This panel closes the right side of a bench machine's C-shaped hood, 200 a year, and becomes one piece with a bent strip that forms the hood's front, top and back. In side view, from the base's top and with y running to the rear, the strip's outside runs at y = −74, height 452 and y = 186, with 30 mm corners; its front ends at height 270 and its back reaches the base. The column's face stands at y = 72, and in front of it labware up to 151 mm high travels out sideways under the hood. A button on a fixed strip, 22 mm wide with a round top centred at y = 152, height 78, stays behind when the hood is lifted straight off; hands touch the edges, and alcohol is used for wiping.

Flat 1.5 mm 5052 is laser-cut, welded along the bent strip's edge, and powder coated together with it, so the hood has one unbroken skin.

- **Outline:** top, front and back follow the strip, including its 30 mm corners.
- **Throat:** the line of the lower edge starts at height 210 at the column, 59 mm above the tallest labware, and rises 13.5° toward the front; an 18 mm radius fills the corner at the column, behind the labware. The chin's 30 mm radius runs into the front edge at 269 mm, just below the end of the strip, so the strip meets a straight edge all the way.
- **Notch:** 22.8 mm wide, 0.4 mm clear of the button's strip all round, and open at the bottom. The hood can therefore rise past the button with its wires still connected.
- **Edges:** chamfered 0.3 mm on both faces, for the hands and for the coating.

The part in build123d (millimetres):

```python
"""Right side panel."""

import math
from build123d import *

FRONT = -74
REAR = 186
CORNER_R = 30
BASE_T = 14
FOOT_H = 18
BASE_TOP = FOOT_H + BASE_T
SHEET = 1.5
HOOD_TOP = 484
THROAT_Z = 242
THROAT_R = 18
SLOPE = 13.5
BUTTON = (152, 110)
STRIP_W, NOTCH_GAP = 22, 0.4  # the button's strip stands on the frame, in a notch of this panel that is open downward
PANEL_Y = 72
EDGE = 0.3


def outline(plane, *points):
    """A sketch of a polygon; a third number rounds that corner."""
    with BuildSketch(plane) as sketch:
        Polygon(*[p[:2] for p in points], align=None)
        for u, v, r in (p for p in points if len(p) == 3):
            fillet(sketch.vertices().sort_by_distance((u, v, 0))[0], r)
    return sketch.sketch


def side_panel_outline():
    top, throat = HOOD_TOP - BASE_TOP, THROAT_Z - BASE_TOP
    chin = throat + (PANEL_Y - FRONT) * math.tan(math.radians(SLOPE))
    return outline(Plane.YZ, (PANEL_Y, 0), (REAR, 0), (REAR, top, CORNER_R), (FRONT, top, CORNER_R), (FRONT, chin, CORNER_R), (PANEL_Y, throat, THROAT_R))


def button_tongue(width):
    """From the base up round the button."""
    height = BUTTON[1] - BASE_TOP
    with BuildSketch(Plane.YZ) as sketch:
        Rectangle(width, height, align=(Align.CENTER, Align.MIN))
        with Locations((0, height)):
            Circle(width / 2)
    return sketch.sketch


with BuildPart() as part:
    extrude(side_panel_outline(), amount=SHEET)
    extrude(Pos(0, BUTTON[0]) * button_tongue(STRIP_W + 2 * NOTCH_GAP), amount=SHEET, mode=Mode.SUBTRACT)
    chamfer(part.edges().filter_by(Plane.YZ), EDGE)

result = part.part
```
